We need the upright of the pedestal that carries a six-axis picking arm; 50 a year. Take the top of the foot plate as z = 0. The arm's table lies on the upright at z = 497. Both plates are 400 mm square, centred on the same axis, and will be joined to your part for good.

Keep clear of the bolts. The table has M16 threads right through it at ±145 mm in both directions, and the foot's M16 screws, with 24 mm heads, stand at ±165 mm.

The arm weighs 250 kg and carries 12 kg. At its peak it tilts the pedestal with 3,060 N m and twists it with 2,450 N m. Its wrist is up to 2,272 mm from the axis, and neither load may move it by more than 0.5 mm through your part. It stands indoors, in oil mist.

Stiffness decides this part. A square hollow section resists tilt and twist alike, and needs only two saw cuts, so I take S235 tube, 250 × 250 × 10 mm, cut to 497 mm.

Its second moment is about 88 × 10⁶ mm⁴ with the corners rounded. Under 3,060 N m the top tilts by 0.08 mrad, which is 0.19 mm at the wrist. The twist under 2,450 N m is 0.11 mrad, or 0.25 mm. Bending stress is only about 4 MPa, so strength has no say. A 150 mm tube with the same wall would move the wrist by about 1 mm in tilt.

Wider isn't possible for long: the table's threads stand diagonally off the tube's rounded corners, about 29 mm clear of them, which leaves ample room for the weld. The corners of a 300 mm tube would already lie under the threads. The ends are plain and square. S235 welds to the plates without preheating.

CAD program (FreeCAD, mm):

```python
"""Column."""

import FreeCAD as App
import Part
from FreeCAD import Vector

CASTER_H = 100
PAD_T = 15
BEAM_H = 100
BASE_LOW = CASTER_H + PAD_T
BASE_TOP = BASE_LOW + BEAM_H
FOOT_T = 20
DECK = BASE_TOP + FOOT_T
ARM_Z = 775
COLUMN = 250
COLUMN_WALL = 10
TABLE_T = 25
TABLE_SEAT = 1
TABLE_LOW = ARM_Z + TABLE_SEAT - TABLE_T


def rounded_bar(w, h, radius, length):
    """Solid bar with rounded corners along z from 0."""
    bar = Part.makeBox(w, h, length, Vector(-w / 2, -h / 2, 0))
    corners = [e for e in bar.Edges if e.BoundBox.ZLength > length / 2]
    return bar.makeFillet(radius, corners)


def steel_tube(w, h, wall, length):
    """Rectangular hollow section along z from 0."""
    outer = rounded_bar(w, h, 2 * wall, length)
    inner = rounded_bar(w - 2 * wall, h - 2 * wall, wall, length)
    return outer.cut(inner)


column = steel_tube(COLUMN, COLUMN, COLUMN_WALL, TABLE_LOW - DECK - FOOT_T + TABLE_SEAT)

result = column
Part.show(result)
```
